Where a robot's upper arm meets its shoulder, ten screw heads stand round the foot of a tube. This piece hides them and must let a spanner in for service. Datum: the shoulder housing's end face, with heights measured along the tube.

- Tube: 78 mm across, rising from the joint.
- Flange under the heads: rim 110 mm across and 3.5 mm high, free to be machined to hold this piece.
- Screw heads: on a 96 mm circle, up to 52.5 mm from the axis, tops at 6.8 mm.
- A locking screw in the tube sits at 18.5 mm and must stay reachable.
- Stay within the housing's end, 115 mm across.
- Opens without taking the tube off; no loose screws.
- No load but handling. Indoor use, wiped clean.
- 600 a year.

The cover has to open while the tube stays in place, so it is one closed ring that unscrews and slides up the tube. A split cover would need screws of its own.

It is turned from hollow 6061-T6 bar, since every surface is round, and anodised. An M110 × 1 thread in its mouth takes the flange's rim over the full 3.5 mm. The outside is 115 mm, which leaves 2.5 mm of wall round the thread.

The roof is 1.3 mm thick with its underside at 7.2 mm, 0.4 mm over the screw heads. Total height is 8.5 mm, well below the locking screw. The 78.3 mm bore slides on the tube with 0.15 mm a side.

The outer top edge has a 3.5 mm round, smooth to the hand. A 1.5 mm chamfer fills the corner inside, so the round does not thin the wall there.

CAD program (build123d, mm):

```python
"""Collar. Unscrewed, it slides up the tube and lets a spanner at the flange's screws."""

import math
from types import SimpleNamespace
from build123d import *

LARGE = SimpleNamespace(
    name="Large", r=58, wall=4.5, out=65, port=71, end=-58, blend=11, rim=40, slant=19,
    cap_rows=((45, 18, 57.2), (52, 14, 55.5), (58, 10.5, 52.5), (62, 8.5, 47), (63.5, 8, 39)),  # height, slant, radius
    cap_screw_r=50, cap_screws=((45, 12), (135, 25), (225, 25), (315, 12)), boss_r=4,  # screws: angle, length
    m=4, couplers=10, coupler_length=12, lip=2,
    coupler_r=48, keyhole=9.6, twist=10, spigot_r=42.5, plate=3.5, grease_r=24, way_from=29,  # keyhole coupling
    gear=25, gear_r=55, race_r=45, teeth_r=32, face=-58, spline=11, seat=-24, hat=3,  # strain wave gear
    gear_screws=12, gear_screw_r=51, gear_screw_length=30, output_screw_r=37, output_screw_length=16,
    register_r=40.5, register=4, hat_ring=(94, 1), spline_ring=(66, 1),  # the gear's ground output pilot; its O-rings: bore, cord
    web=6, wave_m=3, wave_screw_r=14.75, wave_screw_length=12,  # wave generator's hub
    front=(35, 47, 7), rear=(30, 42, 7), ledge=1.5, seat_boss=(29, 3.5),  # bearings; the boss round the front one: radius, height
    bore_ring=(48.2, 2.3, 1.5), shaft_ring=(33.9, 2.3, 1.5),  # snap rings SB47 and SW35: groove, width, thickness
    shaft_bore=20, tail=25, nut=23, tube=(18, 1.5), seal=24,  # shaft, cable tube and the seal between them
    preload=(41.6, 35, 0.5, 2),  # wave washer behind the rear bearing: outside, inside, sheet, fitted height
    stator=85, stack=13, coil=5.5, stator_bore=63, stator_rim=2.2, rotor_bore=51, rotor_seat=10,  # frameless motor
    deck=13.5, top=17.5, pilot=3, carrier_r=45, ears=(60, 180, 300), ear_r=48, ear=4.5, ear_screw_length=12, post_r=39.5,  # bearing carrier
    clutch=(39.6, 25.5, 0.5, 1.3), clutch_discs=4, clutch_travel=0.35,  # disc springs: outside, inside, sheet, free height; 390 N, slips at 1.55 N m
    star=2, star_core=16, star_arm=(4.8, 2.4), star_blend=3, hub_r=20.5,  # brake wheel: thickness, core, an arm's root and tip; the springs' seat
    pin_r=30, pin="Brake pin", pin_stem=10.5, pin_stop=0.5,  # the pin drops onto its bush, so far over the carrier
    disc_r=25.5, lines=1000, magnet_r=17.25, chip_r=13.5, pole=1.5,  # encoders
    board_r=50, guide_r=6, motor_lead=270, lead_notch=9,  # board, its wire guide's bore, where the motor's leads rise
    sockets=dict(J1=(-4, 23, 90), J8=(4, 23, 90), J3=(19.5, 10, 90),  # x, y, turn: by the cable tube
                 J2=(29, 23, 0), J9=(31, 15, 0), J4=(31, -9.5, 270), J5=(22, -25.5, 90), J6=(-35, 13, 0), J7=(11, 35, 0), J11=(-11, -41, 180)),  # by the side port; motor, brake, encoder, thermistor
    free=dict(motor=82, thermistor=52, brake=20, encoder=40, J1=33, J8=32, J2=36, J9=30, J3=27, J4=33),  # free lengths of the leads
    solenoid=17, knob=True, motor_wire=("AWG16", 9, 2.1), port_way=((49, 0, 26), (51, 0, 16), (57, 0, 4)), tie=15, arch=22,  # the brake's solenoid and knob, and the wiring
    gear_grams=(470, 110, 600, 130), motor_grams=(164, 168, 120),  # bearing ring, flexspline, toothed ring, wave generator; stator, windings, rotor
    motor_torque=1.4, gear_average=108, gear_peak=157, gear_shock=284, peak=150)  # N m
SMALL = SimpleNamespace(
    name="Small", r=38, wall=4, out=47, port=47.65, end=-41, blend=8, rim=26, slant=20,
    cap_rows=((30.5, 19, 37.5), (36, 15.5, 36), (41.2, 12, 33.3), (44.9, 9.5, 28.6), (46.7, 8.5, 18)),
    cap_screw_r=31, cap_screws=((60, 16), (180, 25), (300, 16)), boss_r=3.5,
    m=3, couplers=8, coupler_length=10, lip=1.5,
    coupler_r=29.5, keyhole=7.2, twist=13, spigot_r=25, plate=3, grease_r=13, way_from=22,
    gear=14, gear_r=35, race_r=27, teeth_r=18, face=-42, spline=8, seat=-18.5, hat=2.5,
    gear_screws=8, gear_screw_r=32, gear_screw_length=20, output_screw_r=21, output_screw_length=12,
    register_r=23.5, register=3.5, hat_ring=(57, 1), spline_ring=(37, 0.6),
    web=4, wave_m=2, wave_screw_r=8, wave_screw_length=8,
    front=(20, 27, 4), rear=(17, 26, 5), ledge=1, seat_boss=(16.5, 2.8),
    bore_ring=(27.8, 1.75, 1.2), shaft_ring=(19.2, 1.75, 1.2),  # SB27 and SW20
    shaft_bore=9.5, tail=14, nut=12, tube=(8, 1), seal=12,
    preload=(25.6, 21.4, 0.3, 1.4),
    stator=50, stack=8, coil=4, stator_bore=35, stator_rim=1.6, rotor_bore=26, rotor_seat=9,
    deck=7, top=10, pilot=2.5, carrier_r=26.5, ears=(80, 205, 280), ear_r=29.5, ear=3.5, ear_screw_length=10, post_r=22.5,
    clutch=(25.7, 14.3, 0.4, 0.9), clutch_discs=2, clutch_travel=0.35,  # 125 N, slips at 0.28 N m
    star=1.5, star_core=14.5, star_arm=(4, 4), star_blend=1.5, hub_r=11,
    pin_r=20.5, pin="Small brake pin", pin_stem=5.5, pin_stop=0,
    disc_r=16, lines=600, magnet_r=14.5, chip_r=11.25, pole=1.28,
    board_r=32.5, guide_r=2.75, motor_lead=325, lead_notch=5.5,
    sockets=dict(J1=(6.7, 18.8, 90), J3=(0, 8.7, 180), J10=(9, 7.3, 180), J2=(20.5, -6.8, 0), J4=(14, 15.7, 180), J5=(2.5, -23.9, 180), J6=(-15.5, 11.5, 180), J7=(-1.5, 15.7, 180)),
    free=dict(motor=60, brake=17, encoder=30, J1=25, J10=18, J2=20, J3=17, J4=31),
    solenoid=14, knob=False, motor_wire=("AWG22", 1.9, 1.3), port_way=((30.5, 0, 16), (34, 0, 4)), tie=8, arch=11,
    gear_grams=(150, 40, 180, 40), motor_grams=(40, 43, 33),
    motor_torque=0.25, gear_average=11, gear_peak=28, gear_shock=54, peak=28)
MEDIUM = SimpleNamespace(**vars(SMALL) | dict(  # the elbow: a stronger gear and motor round the wrists' bearings, brake wheel and encoders
    name="Medium", r=44, out=68, port=56, end=-62, blend=9, rim=28,
    cap_rows=((32.6, 19, 43.5), (37.5, 16, 42), (42, 13, 39.3), (45, 11.5, 34.8), (46.3, 11, 27)),
    cap_screw_r=37, cap_screws=((60, 12), (180, 20), (300, 12)),
    couplers=12, coupler_r=34.5, twist=11, spigot_r=30, grease_r=16, way_from=25,
    gear=17, gear_r=40, race_r=32, teeth_r=22, face=-62, spline=9, seat=-35.5, hat=3,
    gear_screws=12, gear_screw_r=37, gear_screw_length=25, output_screw_r=26, output_screw_length=14,
    register_r=28.5, hat_ring=(67, 1), spline_ring=(45, 0.8),
    stator=60, stack=13, coil=4.5, stator_bore=40, stator_rim=1.8, rotor_bore=30, rotor_seat=13,
    deck=-4, top=-1, carrier_r=31.5, ear_r=34.5, ear=4.5,
    clutch_discs=5,  # 315 N, slips at 0.7 N m
    board_r=38.5, lead_notch=7,
    sockets=dict(J10=(6.7, 18.8, 270), J3=(0, 8.7, 180), J2=(18.5, 8.8, 0), J4=(14, 17.5, 180), J5=(2.5, -26.5, 180), J6=(-15.5, 11.5, 180), J7=(-1.5, 15.7, 180)),
    free=dict(motor=75, brake=17, encoder=34, J10=27, J2=32, J3=18, J4=45),
    solenoid=17, knob=True, motor_wire=("AWG20", 4.5, 1.6), port_way=((38, 0, 20), (42, 0, 8)), tie=8, arch=20,
    gear_grams=(200, 55, 250, 55), motor_grams=(85, 80, 55),
    motor_torque=0.6, gear_average=51, gear_peak=70, gear_shock=143, peak=70))
BARREL = SimpleNamespace(**vars(MEDIUM) | dict(  # the forearm's barrel holds only wires, so its cap is shallow
    name="Barrel", rim=25, cap_screws=((60, 10), (180, 10), (300, 10)),
    cap_rows=((29.5, 20, 43.8), (30.7, 20, 42.7), (32, 20, 40), (33.1, 20, 35), (33.7, 20, 27))))
RATIO = 101  # flexspline held, toothed ring as output
GEAR_EFFICIENCY = 0.8
NOSE_RELIEF = 0.1  # the shaft's nose passes the front bearing freely, and guides the rotor into the stator
SPIGOT = 6  # length of a coupling's spigot
TUBE_FOOT = 2 - SPIGOT  # where the cable tube stands in its flange
LINER, LINER_PLAY = 0.5, 0.6  # the wall of the cable tube's PTFE liner, and its room to grow when warm
POST = 12
INNER_PLATE = 2
SPACER = 5
STAR_TOP = 3
MAGNET_GAP = 1.3
PIN_LIFT = 3.5
PIN_D = 4
BRACKET = (6, 15, 5.5)  # encoder bracket: radial, across, high
UPPER_D = 78
COLLAR, COLLAR_ROUND, COLLAR_WALL = 8.5, 3.5, 1.3  # the smooth collar over the shoulder flange's screws
COLLAR_THREAD = (110, 1)  # it is screwed onto the flange's rim
RUN_PLAY = 0.3
for s in (LARGE, MEDIUM, BARREL, SMALL):
    s.port_r = s.r - 0.5
    s.seam = s.out + s.end
    s.hub = s.out + s.face  # coupling face to the gear's output face
    s.front_top = s.seat + s.front[2]
    s.floor = s.front_top + s.ledge
    s.nose = s.front[0] - NOSE_RELIEF
    s.stack_z = s.floor + 1 + s.coil
    s.shaft_end = s.face + s.spline + 1
    s.rear_z = s.top - s.ledge - s.preload[3] - s.rear[2]
    s.hub_z = STAR_TOP + s.clutch[3] + (s.clutch_discs - 1) * s.clutch[2] - s.clutch_travel  # over the carrier
    s.grease_screw = 4 * round((s.port_r - s.spigot_r) / 4)
    s.rated = min(s.gear_average, s.motor_torque * RATIO * GEAR_EFFICIENCY)
    s.plate_z = s.top + POST
    s.board_z = s.plate_z + INNER_PLATE + SPACER
    s.tube_end = s.board_z - MAGNET_GAP - 0.6
    s.tube_length = s.tube_end + s.out - TUBE_FOOT
    s.tube_grip = s.hub - TUBE_FOOT
    s.tube_bore = s.tube[0] - 2 * s.tube[1]
    s.liner_length = s.tube_length - LINER_PLAY
    s.liner_stop = (s.tube_bore - LINER) / 2  # the liner stands proud of the metal at both ends
    s.stroke = PIN_LIFT - s.pin_stop
    s.notch_r = s.post_r + 3.5
    s.star_r = s.pin_r - PIN_D / 2 - 0.5
    s.bracket_r = s.pin_r - 0.5 + BRACKET[0] / 2
    s.lead_r = (s.stator / 2 - s.stator_rim + s.stator_bore / 2 + 1.3) / 2


def corners(profile):
    """A profile's corners (r, z); a third number chamfers that corner."""
    points = []
    for k, p in enumerate(profile):
        if len(p) == 2:
            points.append(p)
            continue
        for q in (profile[k - 1], profile[(k + 1) % len(profile)]):
            share = p[2] / math.dist(p[:2], q[:2])
            points.append((p[0] + (q[0] - p[0]) * share, p[1] + (q[1] - p[1]) * share))
    return points


def outline(points, plane=Plane.XY):
    return plane * Face(Wire.make_polygon([(p[0], p[1], 0) for p in map(tuple, points)]))


def half_section(profile):
    return outline(corners(profile), Plane.XZ)


def collar_profile(threaded=True):
    (d, pitch), s, tube, ceiling = COLLAR_THREAD, LARGE, (UPPER_D + RUN_PLAY) / 2, COLLAR - COLLAR_WALL
    core = (d - pitch) / 2
    mouth = [(core, s.plate + 0.2), (d / 2, s.plate + 0.2), (d / 2, 0)] if threaded else [(core, 0)]
    return [(s.port_r, 0), (s.port_r, COLLAR, *[COLLAR_ROUND] * (not threaded)), (tube, COLLAR, 0.2), (tube, ceiling), (core, ceiling, 1.5), *mouth]


with BuildPart() as collar:
    revolve(half_section(collar_profile()))
    fillet(collar.edges().filter_by(GeomType.CIRCLE).group_by(SortBy.RADIUS)[-1].sort_by(Axis.Z)[-1], COLLAR_ROUND)

result = collar.part
```
